The lid of a rover's rear body seals with soft foam, but the body's walls are only 1.21 mm thick 5052. We need a flat seat for the foam on top of them.

Datum: the middle of the rear axle, y toward the rear. The walls' outer faces are at x = ±86, y = 50 and y = -182. The front wall is open in its middle, where a nylon hood of 37.6 mm outer radius, centred on (0, -170), bulges forward. All tops lie in one plane. The foam lies between 1 and 11 mm inside this outline and follows the hood. An M3 screw at (0, -200) goes through a 6 mm spacer into the hood.

During assembly, a chassis 148 mm wide and a steering joint of 16 mm radius at (0, -170) pass down through the middle. Outdoor use; two a year.

Foam on the edge of a thin sheet would be cut and would leak, so a flat frame goes on top of the walls. It is 10 mm wide, which puts 9 mm of the foam's width on metal. Any wider and the opening, now 152 x 212 mm, would soon stop the 148 mm chassis.

At the front the strip leaves the straight wall and runs round the hood with radii of 37.6 and 27.6 mm, so the seal is one closed loop in one plane. The steering joint's 16 mm radius passes inside it. At (0, -200) the strip grows to a 12 mm pad with a 4 mm hole, so the spacer stands on metal and sets the foam's squeeze there.

The frame is laser cut in one piece from 1.21 mm 5052, matching the walls for TIG welding. Sealant joins it to the nylon hood. It is painted after welding.

CAD program (CadQuery, mm):

```python
"""Rear rim. In plan the origin is the middle of the rear axle; z = 0 is the top of the walls, on which the frame lies."""

import cadquery as cq

REAR_Y = 388
STEER_Y = 218
SHEET = 1.21
END_W = 172
END_OUT = 50
REAR_BACK = -182
END_RIM_W = 10
PIVOT_Y = STEER_Y - REAR_Y  # the steering axis in the rear module
COWL_R = 37.6
NOSE_SCREW = (0, PIVOT_Y - 30)
NOSE_PAD_D = 12
back = REAR_BACK
inset = 0
thickness = SHEET
nose_hole = 4


def outline(edge):
    plate = (
        cq.Workplane("XY", origin=(0, (back + END_OUT) / 2, 0))
        .rect(END_W - 2 * edge, END_OUT - back - 2 * edge)
        .extrude(thickness)
        .edges("|Z")
        .fillet(1)
    )
    cowl = cq.Workplane("XY", origin=(0, PIVOT_Y, 0)).circle(COWL_R - edge).extrude(thickness)
    return plate.union(cowl)


nose = cq.Workplane("XY").center(*NOSE_SCREW)

frame = (
    outline(inset)
    .cut(outline(inset + END_RIM_W))
    .union(nose.circle(NOSE_PAD_D / 2).extrude(thickness))
    .cut(nose.circle(nose_hole / 2).extrude(thickness))
)

result = frame
```
